In a stacked array loudspeaker, a waveguide turns a round treble driver's output into a tall, flat wavefront. It is made in two halves, joined on the upright middle plane; this is one half.

Datum: middle of the baffle's front face.

- Driver: 38 mm exit on the axis, 278 mm behind; four M6 screws on a 102 mm circle. A cushion bears its weight.
- Cabinets repeat every 300 mm; the mouth should fill at least 80% of that. Sound at least 90 degrees wide, in step over the height.
- Baffle: opening 94 x 234 mm, screws at ±76 mm across and ±108 mm up. The guide goes in from the front, on a foam seal about 2.4 mm thick.
- Woofer frames, 260 mm across, are centred 185 mm to each side.
- Grille and foam leave 55 mm in front.
- The joint must be airtight. 2,400 halves a year.

A plain fan this long would put its edges a whole wavelength behind the centre near 15 kHz. The passage therefore forks twice, evenly, into four paths of like length, ending in a slot 34 mm wide and 228 mm high. A 100 degree flare follows, with a mouth 244 mm high, 81% of the pitch.

Such a passage can only be moulded if it is open along its length, which the middle plane provides. The half is ABS with 3 mm walls and drafted faces. The islands between the paths are cored from outside to 2.2 mm walls, so they do not sink.

Clearance holes above the axis face screw bosses below it. Turned over, the same moulding is its own partner, so one tool makes both halves, which are cemented and screwed along 4 mm seam flanges.

The front flange is 106 mm wide at mid-height, 2 mm clear of each woofer, and widens to 178 mm at the screws. The driver's screw holes are 9.1 mm, to take steel sleeves that keep the plastic from creeping under load.

CAD program (FreeCAD, mm):

```python
"""Waveguide half, seen from its origin: the back of the front flange on the middle plane.
That is 2.4 in front of the baffle, on the foam seal. y runs back to the driver, z up."""

import FreeCAD as App
import Part
from FreeCAD import Vector
from math import cos, radians, sin, tan

THROAT, DRIVER_PCD = 38, 102  # 1.5-inch driver face, four M6
GUIDE_LONG, GUIDE_WALL, GUIDE_DRAFT = 280, 3, 1
SLOT_W, SLOT_H, MOUTH_W, COVERAGE = 34, 228, 98, 100  # the fan widens on to a mouth 244 high, 81% of the pitch
FORK_Y, DUCT_Y, DUCT_W, NECK = (255, 155), 175, 16, (8, 14)  # the two forks; the straight ducts between them; half heights at throat and first fork
ISLAND_Y, ISLAND_W, ISLAND_WALL = 75, 46, 2.2  # where the outer islands are widest
GUIDE_FLANGE, GUIDE_FACE, GUIDE_EAR = (106, 250), 4.4, (178, 36)  # front flange, thickness of both end flanges, ears
GUIDE_SEAT, GUIDE_SEAM = 90, 4  # square driver flange; thickness of the seam flanges
LIMITER_HOLE = 9.1
GUIDE_SCREWS = [(x, z) for x in (-76, 76) for z in (-108, 108)]
SEAM_EDGE, SEAM_SCREWS = [(-2, 115), (45, 115), (170, 82), (278, 34)], [(50, 107), (130, 84), (215, 53)]


def slope(angle):
    return tan(radians(angle))


MOUTH_Y = -GUIDE_FACE - (MOUTH_W - SLOT_W) / 2 / slope(COVERAGE / 2)
DRIVER_BOLT = DRIVER_PCD / 2 * cos(radians(45))


def mirrored(upper):
    """An outline from its upper half."""
    return [(x, -z) for x, z in reversed(upper) if z] + upper


def polygon(corners):
    """A closed wire through the corners."""
    return Part.makePolygon(corners + corners[:1])


def grown(points, distance):
    """A clockwise outline, moved outwards with sharp corners."""
    corners = [Vector(0, y, z) for y, z in points]
    moved = []
    for i, p in enumerate(corners):
        a = (p - corners[i - 1]).normalize()
        b = (corners[(i + 1) % len(corners)] - p).normalize()
        k = distance / (1 + a.dot(b))
        moved.append((p.y - k * (a.z + b.z), p.z + k * (a.y + b.y)))
    return moved


def outline(points, x=0, corner=0):
    """A closed wire through (y, z) points, in the plane at x; a corner radius needs a convex outline."""
    corners = [Vector(x, y, z) for y, z in points]
    if not corner:
        return polygon(corners)
    arcs = []
    for i, p in enumerate(corners):
        a = (corners[i - 1] - p).normalize()
        b = (corners[(i + 1) % len(corners)] - p).normalize()
        half = a.getAngle(b) / 2
        middle = (a + b).normalize() * (corner / sin(half) - corner)
        arcs.append((p + a * (corner / tan(half)), p + middle, p + b * (corner / tan(half))))
    edges = []
    for i, (start, middle, end) in enumerate(arcs):
        edges.append(Part.LineSegment(arcs[i - 1][2], start).toShape())
        edges.append(Part.Arc(start, middle, end).toShape())
    return Part.Wire(edges)


def drafted(points, x, depth, angle, corner=0):
    """A solid from an outline at x, along x, narrowing by the draft angle."""
    inset = abs(depth) * slope(angle)
    end = outline(grown(points, -inset), x + depth, corner - inset if corner else 0)
    return Part.makeLoft([outline(points, x, corner), end], True, True)


def islands(inset):
    """What lies between the paths: one island behind the first fork, two behind the second."""
    (first, second), z = FORK_Y, SLOT_H / 4
    outlines = [mirrored([(0, 0), (second, z - DUCT_W / 2), (DUCT_Y, z - DUCT_W / 2), (first, 0)])]
    outlines += [[(0, k * z), (ISLAND_Y, k * z + ISLAND_W / 2), (second, k * z), (ISLAND_Y, k * z - ISLAND_W / 2)] for k in (-1, 1)]
    return [grown(points, -inset) for points in outlines]


def guide_body(wall):
    """Half the sound passage, grown by wall: a round throat, a flat fan, then the flare."""
    w, duct, front = SLOT_W / 2 + wall, (SLOT_H / 2 + DUCT_W) / 2, MOUTH_Y - 1
    knee = wall * slope(COVERAGE / 4) - GUIDE_FACE
    mouth = SLOT_H / 2 + (SLOT_H / 2 - duct) * (-GUIDE_FACE - front) / (FORK_Y[1] + GUIDE_FACE)

    side = mirrored([(front, mouth), (FORK_Y[1], duct), (DUCT_Y, duct), (FORK_Y[0], NECK[1]), (GUIDE_LONG + 1, NECK[0])])
    side = grown(side, wall)

    # the mouth's front edge leans back by half the draft
    flare, lean = slope(COVERAGE / 2), slope(GUIDE_DRAFT / 2)
    lip = (w + (knee - MOUTH_Y) * flare) / (1 + lean * flare)
    fan_points = [(0, MOUTH_Y), (lip, MOUTH_Y + lean * lip), (w, knee), (w, GUIDE_LONG), (0, GUIDE_LONG)]
    fan = Part.Face(polygon([Vector(x, y, -SLOT_H) for x, y in fan_points])).extrude(Vector(0, 0, 2 * SLOT_H))
    throat_points = [(GUIDE_LONG, 0), (FORK_Y[0], 0), (FORK_Y[0], NECK[1] - 1 + wall), (GUIDE_LONG, THROAT / 2 + wall)]
    throat = Part.Face(outline(throat_points)).revolve(Vector(0, 0, 0), Vector(0, 1, 0), 180)

    body = drafted(side, 0, MOUTH_W / 2 + wall, GUIDE_DRAFT).common(fan).fuse(throat)
    if not wall:
        for island in islands(0):
            body = body.cut(drafted(island, w + 1, -w - 2, GUIDE_DRAFT / 2, 0.6))
    return body


def guide_outline():
    """Half the front flange, with its two ears; they stand clear of the woofers."""
    (w, h), (ear_w, ear_h) = GUIDE_FLANGE, GUIDE_EAR
    lean = slope(GUIDE_DRAFT) * ear_w / 2
    return mirrored([(w / 2, h / 2 - ear_h - 10), (ear_w / 2, h / 2 - ear_h + 10), (ear_w / 2, h / 2 - lean), (0, h / 2)])


drilled = True

reach, draft = GUIDE_EAR[0] / 2, slope(GUIDE_DRAFT / 2)
face = SLOT_W / 2 + GUIDE_WALL
hollows = islands(ISLAND_WALL)

wedge_points = [(0, 0), (0, -GUIDE_FACE), (reach, reach * draft - GUIDE_FACE), (reach, -reach * draft)]
wedge = Part.Face(polygon([Vector(x, y, -SLOT_H) for x, y in wedge_points])).extrude(Vector(0, 0, 2 * SLOT_H))
flange = Part.Face(polygon([Vector(x, 0, z) for x, z in guide_outline()])).extrude(Vector(0, -GUIDE_FACE, 0)).common(wedge)

behind = Part.makeBox(2 * GUIDE_SEAT, 2 * GUIDE_FACE, 2 * GUIDE_SEAT, Vector(-GUIDE_SEAT, GUIDE_LONG, -GUIDE_SEAT))
seat_points = mirrored([(GUIDE_LONG - GUIDE_FACE, GUIDE_SEAT / 2), (GUIDE_LONG + GUIDE_FACE, GUIDE_SEAT / 2)])
seat = drafted(seat_points, 0, GUIDE_SEAT / 2, GUIDE_DRAFT / 2).cut(behind)

# seam flanges
seam = drafted(mirrored(SEAM_EDGE), 0, GUIDE_SEAM, GUIDE_DRAFT)
# bosses for the other half's screws
bosses = [Part.makeCone(4, 4 - 11 * slope(GUIDE_DRAFT), 11, Vector(0, y, -z), Vector(1, 0, 0)) for y, z in SEAM_SCREWS]

part = guide_body(GUIDE_WALL)
for piece in [flange, seat, seam] + bosses:
    part = part.fuse(piece)
part = part.removeSplitter().cut(guide_body(0))

for hollow in hollows:  # the islands are cored from outside
    part = part.cut(drafted(hollow, face, GUIDE_WALL - face, GUIDE_DRAFT, 1))

for sign, d in ((1, 3.8), (-1, 2.8)):
    for y, z in SEAM_SCREWS:
        part = part.cut(Part.makeCylinder(d / 2, 12, Vector(0, y, sign * z), Vector(1, 0, 0)))

for z in (-DRIVER_BOLT, DRIVER_BOLT):
    part = part.cut(Part.makeCylinder(LIMITER_HOLE / 2, 7, Vector(DRIVER_BOLT, GUIDE_LONG, z), Vector(0, -1, 0)))
if drilled:
    for x, z in GUIDE_SCREWS:
        if x > 0:
            part = part.cut(Part.makeCylinder(2.25, 6, Vector(x, 0, z), Vector(0, -1, 0)))

result = part.removeSplitter()
Part.show(result)
```
